At each end of its 15.5 mm stroke, a small pneumatic piston lands on the flat end of a cap's spigot, 19.95 mm across with an opening of up to 15 mm. A soft pad must take that landing up to five times a second each way. It sits on a nose at the piston's end: from the piston's face, a neck 14.6 mm across and 1.1 mm long, then a bead 15.4 mm across that ends at 1.7 mm. It has to stay on by itself and clear the 20 mm bore. At one end, air at up to 10 bar comes through the spigot's opening and must reach the whole piston face even while the pad rests there; the other end holds a spring and only breathes. Both ends use the same pad, so 10,000 are needed a year.

The pad has to stretch over a bead and cushion a landing, which suits TPU. At 10,000 a year a small two-part mould is fair. It parts at the pad's back, and the shape has no undercut.

A 1 mm lip with a 14.6 mm hole grips the 1.1 mm neck, and a 15.6 mm recess clears the bead. The pad is 2.5 mm high, so it stands 0.8 mm proud of the nose and keeps metal from meeting metal. At 18.8 mm across it stays 0.6 mm clear of the bore.

A plain ring could seal against the spigot and keep the air inside its recess. Four notches, 2 mm wide and 0.6 mm deep, cross the landing face and let the air out to the rim. A small chamfer at the back of the hole leads the pad over the bead.

CAD program (CadQuery, mm):

```python
"""End pad. Its back lies on z = 0."""

import cadquery as cq

PAD_D, PAD_H, PAD_LIP = 18.8, 2.5, 1
NOSE_D = 14.6
BEAD_D, BEAD_LEAD = 15.4, 0.3
PAD_RECESS_D = BEAD_D + 0.2
NOTCHES, NOTCH_W, NOTCH_DEPTH = 4, 2, 0.6  # let the air past a pad that has landed


def half_section(points):
    """A sketch through (radius, z) points, to be revolved about z."""
    return cq.Workplane("XZ").polyline(points).close()


pad = half_section([
    (NOSE_D / 2, BEAD_LEAD), (NOSE_D / 2 + BEAD_LEAD, 0), (PAD_D / 2, 0), (PAD_D / 2, PAD_H - BEAD_LEAD), (PAD_D / 2 - BEAD_LEAD, PAD_H),
    (PAD_RECESS_D / 2, PAD_H), (PAD_RECESS_D / 2, PAD_LIP), (NOSE_D / 2, PAD_LIP)]).revolve(360, (0, 0, 0), (0, 1, 0))

notches = (
    cq.Workplane("XY")
    .workplane(offset=PAD_H - NOTCH_DEPTH)
    .polarArray(PAD_D / 2, 0, 360, NOTCHES)
    .rect(PAD_D / 3, NOTCH_W)
    .extrude(NOTCH_DEPTH)
)

result = pad.cut(notches)
```
